- Job: the moving half of a prosthetic hand's bending wrist. It carries the hand and is locked by two sliding teeth.
- Datum: middle of the wrist axis; x along the axis, z toward the fingers.
- Pivot: two 5 mm pins on x, from 2.5 mm outward, between arms whose inner faces lie at x = ±9.7. A 1.5 mm cross pin along z holds each at x = ±5.6 and must drive out right through.
- Lock: 15° tapered teeth, 1.4 mm wide at radius 11.1 and 2.6 at 13.4, point up at the axis. Locked, they fill x = −9.5 to −6.5 and 2.3 to 5.3; the first 0.7 mm of each, at its lower x, is a leading wedge that bears nothing. Moved 4.2 mm along +x, they must be free.
- Positions: 0, ±20 and ±40°.
- Hand plate: at z = 7.84, with four M2.5 screws near x = ±7, y = ±7.5 and two 2 mm dowels.
- Four wires pass through the middle along z.
- Load: 37 N m when locked; 883 N along z.
- 300 a year.

The lock decides this part. 37 N m at a mean radius of 12 mm is 3100 N, or 1550 N on each tooth. Behind the wedge, and between the notch's rounded root and the rim, 2.3 × 1 mm of flank is in contact and bears about 670 MPa, again and again. So the tongue is milled from 42CrMo4 bar tempered to 38 HRC, and its notched rims are hardened to 50 HRC.

Two ribs of 12.5 mm radius stand exactly where the locked teeth lie, and the lanes beside them are empty, so a 4.2 mm push frees the hand. Each rib has five notches, 1.4 mm wide at the root and opening by 15° a side to fit the teeth. About 2.1 mm of steel is left between them at the rim.

A slot of 4.6 × 14 mm lets the wires bend with the wrist. It stops short of both pins. The cross pin at x = 5.6 would be blocked by the inner rib, so a 2 mm relief runs up through the rib's edge for driving it out.

CAD program (CadQuery, mm):

```python
"""Wrist tongue. The wrist axis lies at z = WRIST_Z, so every z here is 39 mm more than in the brief."""

import math
import cadquery as cq

BOND = 0.04  # gap of slip fits that take retaining compound
WRIST_Z, WRIST_SWING, LOCK_STEP = 39, 40, 20
WRIST_PIN_D, WRIST_PIN_MOUTH = 5, 5.5
TONGUE_HALF, TONGUE_DEPTH, TONGUE_R, TONGUE_BELLY = 9.5, 10, 12.5, 34.7
LOCK_RIBS = [(-9.5, -6.5), (2.3, 5.3)]
NOTCH_R, NOTCH_W, NOTCH_TAPER, NOTCH_ROUND = 10.9, 1.4, 15, 0.8
CAM_PIN_X = 5.6
WIRE_SLOT = (-2.3, 2.3, -6.5, 7.5, 2)
PLATE_T = 2.66
PLATFORM_Z0 = 49.5
TONGUE_TOP = PLATFORM_Z0 - PLATE_T
TONGUE_SCREWS = [(-6.5, -7.5), (6.5, -7.5), (-6.5, 7.5), (7.3, 7.7)]
SCREW_D, SCREW_PITCH, SCREW_IN = 2.5, 0.45, 4.5
DOWEL_D, DOWEL_IN, WRIST_DOWELS = 2, 3, [(-2.2, -8.2), (-7.6, 3)]  # a dowel is fast in the lower piece, down to its floor, and slips into the upper
DOWEL_MOUTH = 2.3
CROSS_PIN_D = 1.5
DRIFT_WAY_D = 2


def blind_hole(d, depth, pilot_d, pilot_depth, mouth):
    """A finished hole down from the origin, with its mouth and the pointed end of its pilot drill."""
    r, pilot_r = d / 2, pilot_d / 2
    profile = [(0, 0)]
    if mouth > d:
        profile += [(mouth / 2, 0), (r, -(mouth - d) / 2)]
    else:
        profile += [(r, 0)]
    profile += [
        (r, -depth),
        (pilot_r, -depth),
        (pilot_r, -pilot_depth),
        (0, -pilot_depth - pilot_r * math.tan(math.radians(20))),
    ]
    return cq.Workplane("XZ").polyline(profile).close().revolve(360, (0, 0, 0), (0, 1, 0))


def notch_half(r):
    """Half the width of a lock notch at this distance from the wrist's axis."""
    return NOTCH_W / 2 + (r - NOTCH_R) * math.tan(math.radians(NOTCH_TAPER))


tongue = (
    cq.Workplane("XY", origin=(0, 0, TONGUE_BELLY))
    .box(2 * TONGUE_HALF, 2 * TONGUE_DEPTH, TONGUE_TOP - TONGUE_BELLY, centered=(True, True, False))
)

# Lock ribs below the belly
below = cq.Workplane("XY").box(2 * TONGUE_HALF, 2 * TONGUE_DEPTH, TONGUE_BELLY, centered=(True, True, False))
for x0, x1 in LOCK_RIBS:
    rib = cq.Workplane("YZ", origin=(x0, 0, WRIST_Z)).circle(TONGUE_R).extrude(x1 - x0)
    tongue = tongue.union(rib.intersect(below))

# Lock notches
out = TONGUE_R + 0.5
notch_profile = (
    cq.Sketch()
    .polygon([
        (-notch_half(out), -out),
        (notch_half(out), -out),
        (NOTCH_W / 2, -NOTCH_R),
        (-NOTCH_W / 2, -NOTCH_R),
        (-notch_half(out), -out),
    ])
    .vertices(">Y")
    .fillet(NOTCH_ROUND)
    .reset()
)
notch = (
    cq.Workplane("YZ", origin=(-TONGUE_HALF, 0, WRIST_Z))
    .placeSketch(notch_profile)
    .extrude(2 * TONGUE_HALF)
)
for angle in range(-WRIST_SWING, WRIST_SWING + 1, LOCK_STEP):
    tongue = tongue.cut(notch.rotate((0, 0, WRIST_Z), (1, 0, WRIST_Z), angle))

# Wire slot
u0, u1, v0, v1, slot_r = WIRE_SLOT
wire_slot = (
    cq.Workplane("XY", origin=((u0 + u1) / 2, (v0 + v1) / 2, TONGUE_BELLY))
    .rect(u1 - u0, v1 - v0)
    .extrude(TONGUE_TOP - TONGUE_BELLY)
    .edges("|Z")
    .fillet(slot_r)
)
tongue = tongue.cut(wire_slot)

# Tapped holes and dowel seats in the top
screw_hole = blind_hole(SCREW_D, SCREW_IN, SCREW_D - SCREW_PITCH, SCREW_IN + 2 * SCREW_PITCH, 0)
for x, y in TONGUE_SCREWS:
    tongue = tongue.cut(screw_hole.translate((x, y, TONGUE_TOP)))

dowel_seat = blind_hole(DOWEL_D + BOND / 2, DOWEL_IN, DOWEL_D - 0.2, DOWEL_IN + 0.6, DOWEL_MOUTH)
for x, y in WRIST_DOWELS:
    tongue = tongue.cut(dowel_seat.translate((x, y, TONGUE_TOP)))

# Cam pins, and the way for the drift below one of them
cam_pins = (
    cq.Workplane("XY", origin=(0, 0, TONGUE_BELLY))
    .pushPoints([(-CAM_PIN_X, 0), (CAM_PIN_X, 0)])
    .circle(CROSS_PIN_D / 2)
    .extrude(TONGUE_TOP - TONGUE_BELLY)
)
drift_way = (
    cq.Workplane("XY", origin=(CAM_PIN_X, 0, WRIST_Z - TONGUE_R))
    .circle(DRIFT_WAY_D / 2)
    .extrude(TONGUE_BELLY - WRIST_Z + TONGUE_R)
)
tongue = tongue.cut(cam_pins).cut(drift_way)

# Wrist pin, with its mouth at +x
wrist_pin = (
    cq.Workplane("XY", origin=(TONGUE_HALF, 0, WRIST_Z))
    .polyline([
        (0, 0),
        (0, WRIST_PIN_MOUTH / 2),
        (-(WRIST_PIN_MOUTH - WRIST_PIN_D) / 2, WRIST_PIN_D / 2),
        (-2 * TONGUE_HALF, WRIST_PIN_D / 2),
        (-2 * TONGUE_HALF, 0),
    ])
    .close()
    .revolve(360, (0, 0, 0), (1, 0, 0))
)
tongue = tongue.cut(wrist_pin)

result = tongue
```
